A heavy steel flap hangs on a row of hinge knuckles along one 49 mm pin line. Your part is the knuckle on the flap's side, 24 a year.

Measured from the knuckle's middle, its neighbours in the row begin at least 124 mm away at each end. It is welded to a strap 236 wide and 25 thick, whose face lies 45 mm from the pin's axis. With the flap upright, a 20 mm gusset stands on top of it at the middle.

The flap's cylinder can load one knuckle with 53 kN, and mines go off behind the flap. The hinge works in mud, turns 132° a few times an hour, and must be greased by hand from the side away from the strap. Straps and knuckles are welded up before the pins go in, so expect them to be out of line.

Welding will pull the row crooked, so the bore can't be finished beforehand. I saw the knuckle from seamless S355 tube with 2 mm a side left in the bore, and drill the whole row in line to 50 after welding. The 49 pin then has 1 mm of play, which suits mud and slow turning.

The outside is 90, so the tube just touches a strap 45 from the axis. That leaves a 20 mm wall. Pressure on the pin is low: 53 kN over 49 x 244 mm is 4.4 MPa. The wall is there for the weld and for blast, which is still to be tested.

At 244 long, the knuckle keeps at least 2 mm from each neighbour. An M10 x 1 hole for a grease nipple goes through the wall opposite the strap. It sits 60 mm from the middle, well to the side of the gusset.

The part in CadQuery (millimetres):

```python
"""Flap knuckle, drawn with its bore as drilled after welding; it is welded on with a bore of 46.

z runs along the pin from the knuckle's middle, and the strap's face lies at x = -45.
"""

import cadquery as cq

NIPPLE_D = 10
KNUCKLE_D = 90
KNUCKLE_WALL = 20
KNUCKLE_PITCH = 246
KNUCKLE_NIPPLE = 60


def make_roof_knuckle():
    return (
        cq.Workplane("XY")
        .circle(KNUCKLE_D / 2)
        .circle(KNUCKLE_D / 2 - KNUCKLE_WALL)
        .extrude(KNUCKLE_PITCH / 2 - 1, both=True)
    )


def make_flap_knuckle():
    nipple = (
        cq.Workplane("YZ")
        .center(0, KNUCKLE_NIPPLE)
        .circle(NIPPLE_D / 2)
        .extrude(KNUCKLE_D)
    )
    return make_roof_knuckle().cut(nipple)


result = make_flap_knuckle()
```
